Please design the cover for the inner end of an underwater thruster's motor. It sits in the dry and holds the small bearing that steadies the shaft; thrust is taken at the other end.

The motor housing ends in a flange 68 mm across with a 42 mm bore. Take its face as datum. Six M4 screws on a 58 mm circle, two of them level with the axis, pass through this part and the flange into the tail cone. The shaft's end is 6 mm across and reaches 1.5 mm past the datum. Its bearing, 13 mm outside and 5 mm wide, starts 4 mm inside the housing. The rotor has only 0.5 mm of air round it.

Two motor leads come out 16 mm from the axis, one on each side and 45° below the level, each in a 7 mm rubber bush. An M3 earthing lug is needed. All this goes inside a 70 mm bore. Quantity: 12 a year.

The 0.5 mm air gap makes concentricity the main concern. The bearing seat and the locating spigot are therefore turned in one chucking. The spigot is 41.95 mm in the 42 mm bore, so it can sit off centre by only 0.025 mm.

The bearing's bore is 5.5 mm deep for a 5 mm bearing. That 0.5 mm lets the shaft grow without loading the bearing endways. A 10 mm hole continues outward past the shaft's end.

The flange is 68 mm across, to match the housing, and 5 mm thick. Inside the spigot the part is 9 mm thick, enough for a blind M3 earthing hole and a good grip on the two bushes.

6061-T6 suits the housing and stays bare, because the earth path runs through the clamped faces. The holes are drilled in a jig.

The model, in FreeCAD:

```python
"""End bell.

The x axis is the shaft's and the hull's, and points out of the motor; z is up. The housing's face, the datum, lies at x = 212.
"""

import math
import FreeCAD as App
import Part
from FreeCAD import Vector

AFT = Vector(-1, 0, 0)
PITCH = {3: 0.5, 4: 0.7, 5: 0.8, 8: 1.25}  # ISO 261 coarse
CLEARANCE = {3: 3.4, 4: 4.5, 5: 5.5, 8: 9, 10: 11, 24: 26}  # ISO 273 medium
DRILL_POINT = math.tan(math.radians(90 - 118 / 2))


def drilled(at, along, d, depth, tap=0, tap_depth=0):
    """The cutter for a hole as drills leave it, with its point and thread; depth is of the full diameter."""
    mouth = at - along
    hole = Part.makeCylinder(d / 2, depth + 1, mouth, along)
    pieces = [Part.makeCone(d / 2, 0, d / 2 * DRILL_POINT, at + along * depth, along)]
    if tap:
        pieces.append(Part.makeCylinder(tap / 2, tap_depth + 1, mouth, along))
    return hole.multiFuse(pieces).removeSplitter()


def tapped(at, along, m, engaged):
    """A tapped hole for a screw that enters by `engaged`."""
    return drilled(at, along, m - PITCH[m], engaged + 3.4 * PITCH[m], m, engaged + 1.7 * PITCH[m])


def clear(at, along, m, wall):
    return drilled(at, along, CLEARANCE[m], wall + 1)


def rolled(point, angle):
    """The point turned about the hull axis; 90 degrees take the top to starboard."""
    return App.Rotation(Vector(1, 0, 0), angle).multVec(point)


def circle(r, count, first=0):
    angles = [math.radians(first + 360 * k / count) for k in range(count)]
    return [(r * math.cos(a), r * math.sin(a)) for a in angles]


BOND_ANGLE = 45
BOND_SCREW_L = 6
BOND_LUG_T = 0.8


def bond_tap(x, r, way):
    return tapped(rolled(Vector(x, 0, r), BOND_ANGLE), way, 3, BOND_SCREW_L - BOND_LUG_T)


STATOR_D = 42
BELL_X = 212
BELL_TO = 217
MOTOR_FLANGE_D = 68
STEADY_X = 208
STEADY_R = (STATOR_D - 0.05) / 2
FLANGE_R = MOTOR_FLANGE_D / 2
BELL_SCREWS, LEAD_R, LEAD_BUSH_D = circle(29, 6), 16, 7
PHASE_HOLE, HALL_HOLE = circle(LEAD_R, 4, 45)[2:]

# Half section as (station, radius), with its chamfers drawn in
BELL_OUT = [
    (STEADY_X, STEADY_R - 0.5),
    (STEADY_X + 0.5, STEADY_R),
    (BELL_X, STEADY_R),
    (BELL_X, FLANGE_R - 0.5),
    (BELL_X + 0.5, FLANGE_R),
    (BELL_TO - 0.5, FLANGE_R),
    (BELL_TO, FLANGE_R - 0.5),
]
BELL_IN = [
    (STEADY_X, 13 / 2 + 0.4),
    (STEADY_X + 0.4, 13 / 2),
    (STEADY_X + 5.5, 13 / 2),
    (STEADY_X + 5.5, 10 / 2),
    (BELL_TO - 0.3, 10 / 2),
    (BELL_TO, 10 / 2 + 0.3),
]  # the 686 bearing floats by 0.5

BELL_BOND = bond_tap(BELL_TO, LEAD_R, AFT)  # end bell, motor housing and tail cone are clamped together on bare, dry faces
BELL_HOLES = [clear(Vector(BELL_TO, y, z), AFT, 4, BELL_TO - BELL_X) for y, z in BELL_SCREWS]
BELL_HOLES += [drilled(Vector(BELL_TO, y, z), AFT, LEAD_BUSH_D, 10) for y, z in (PHASE_HOLE, HALL_HOLE)]
BELL_HOLES.append(BELL_BOND)

rim = [Vector(x, r, 0) for x, r in BELL_OUT + BELL_IN[::-1]]
half = Part.Face(Part.makePolygon(rim + rim[:1]))
bell = half.revolve(Vector(0, 0, 0), Vector(1, 0, 0), 360)
for hole in BELL_HOLES:
    bell = bell.cut(hole)

result = bell.removeSplitter()
Part.show(result)
```
